- Drives the axes of a plank loader: two of these run in lift racks, and one turns a larger gear on the travel axis.
- Mating teeth: module 2, 20 degrees; racks 24 mm wide, gear 28 mm wide.
- Shaft: 32 mm with a 10 x 8 key. Length on the shaft: 42 mm, against abutments of 40 to 48 mm diameter.
- Peak torque on each: 130 N m, which must give at least 4.2 kN at the teeth; rarely 260 N m, if one lift jams.
- On travel the shaft turns at 300 rpm, and the teeth must run at 0.9 m/s or more.
- Both directions, grease, some zinc dust.
- 36 a year.

Speed and force pin the size from both sides. 0.9 m/s at 300 rpm needs a pitch radius of at least 28.6 mm, and 4.2 kN from 130 N m allows at most 31. Thirty teeth of module 2 give 30 mm and 4.3 kN.

The face is 28 mm wide, so it covers the 24 mm racks with 2 mm over each side. Over 24 mm the simple tooth-root stress is 4,330 / (24 x 2 x 0.36) = 250 MPa, and 500 in a jam. That calls for case-hardened 16MnCr5 rather than plain carbon steel.

The rest of the 42 mm is a hub, 50 mm in diameter and 14 long, with an M6 set screw on to the key. Between keyway and tooth root about 7.7 mm of steel remain. The blank is turned and broached, then the teeth are hobbed and hardened, and the bore is ground last to remove distortion. Teeth are cut 0.1 mm thin for backlash.

The model, in CadQuery:

```python
"""Pinion."""

import math
import cadquery as cq

MODULE = 2
PINION_TEETH = 30
BACKLASH = 0.1
TOOTH_PITCH = math.pi * MODULE
GEAR_W, HUB_D, HUB_L, HUB_FILLET, GEAR_BORE = 28, 50, 14, 1, 32
KEY_W = 10
KEYWAY_TO = 19.3
KEY_CORNER = 0.5
LEAD_IN = 1


def gear_section(plane, teeth):
    """Involute teeth, the first on +x."""
    pitch_r = MODULE * teeth / 2
    base_r, root_r, tip_r = pitch_r * math.cos(math.radians(20)), pitch_r - 1.25 * MODULE, pitch_r + MODULE

    def involute(r):
        angle = math.acos(min(base_r / r, 1))
        return math.tan(angle) - angle

    def polar(r, angle):
        return (r * math.cos(angle), r * math.sin(angle))

    def flank(r, side, k):
        half = (TOOTH_PITCH / 2 - BACKLASH) / (2 * pitch_r) + involute(pitch_r) - involute(r)
        return polar(r, 2 * math.pi * k / teeth + side * half)

    radii = [root_r + (tip_r - root_r) * i / 4 for i in range(5)]
    section = plane.moveTo(*flank(root_r, -1, 0))
    for k in range(teeth):
        section = (
            section.spline([flank(r, -1, k) for r in radii[1:]], includeCurrent=True)
            .threePointArc(polar(tip_r, 2 * math.pi * k / teeth), flank(tip_r, 1, k))
            .spline([flank(r, 1, k) for r in radii[-2::-1]], includeCurrent=True)
            .threePointArc(polar(root_r, 2 * math.pi * (k + 0.5) / teeth), flank(root_r, -1, k + 1))
        )
    return section.close()


def keyed_bore(length):
    keyway = (
        cq.Workplane("XY")
        .box(KEYWAY_TO, KEY_W, length, centered=(False, True, False))
        .edges("|Z and >X")
        .fillet(KEY_CORNER)
    )
    return cq.Workplane("XY").circle(GEAR_BORE / 2).extrude(length).union(keyway)


def lead_in(body, length):
    """Chamfers both mouths of a keyed bore."""
    for z, way in ((0, 1), (length, -1)):
        cone = cq.Solid.makeCone(
            GEAR_BORE / 2 + LEAD_IN / 2,
            GEAR_BORE / 2 - LEAD_IN / 2,
            LEAD_IN,
            cq.Vector(0, 0, z),
            cq.Vector(0, 0, way),
        )
        body = body.cut(cq.Workplane(obj=cone))
    return body


hub = cq.Workplane("XY").circle(HUB_D / 2).extrude(HUB_L)
hub_tap = (
    cq.Workplane("YZ", origin=(HUB_D / 2, 0, HUB_L / 2))
    .circle(6 / 2)
    .extrude(-(HUB_D / 2 - KEYWAY_TO))
)

part = (
    gear_section(cq.Workplane("XY", origin=(0, 0, HUB_L)), PINION_TEETH)
    .extrude(GEAR_W)
    .union(hub)
    .edges("%CIRCLE")
    .filter(lambda e: abs(e.radius() - HUB_D / 2) < 0.01 and e.Center().z > HUB_L / 2)
    .fillet(HUB_FILLET)
    .cut(keyed_bore(HUB_L + GEAR_W))
)

result = lead_in(part, HUB_L + GEAR_W).cut(hub_tap)
```
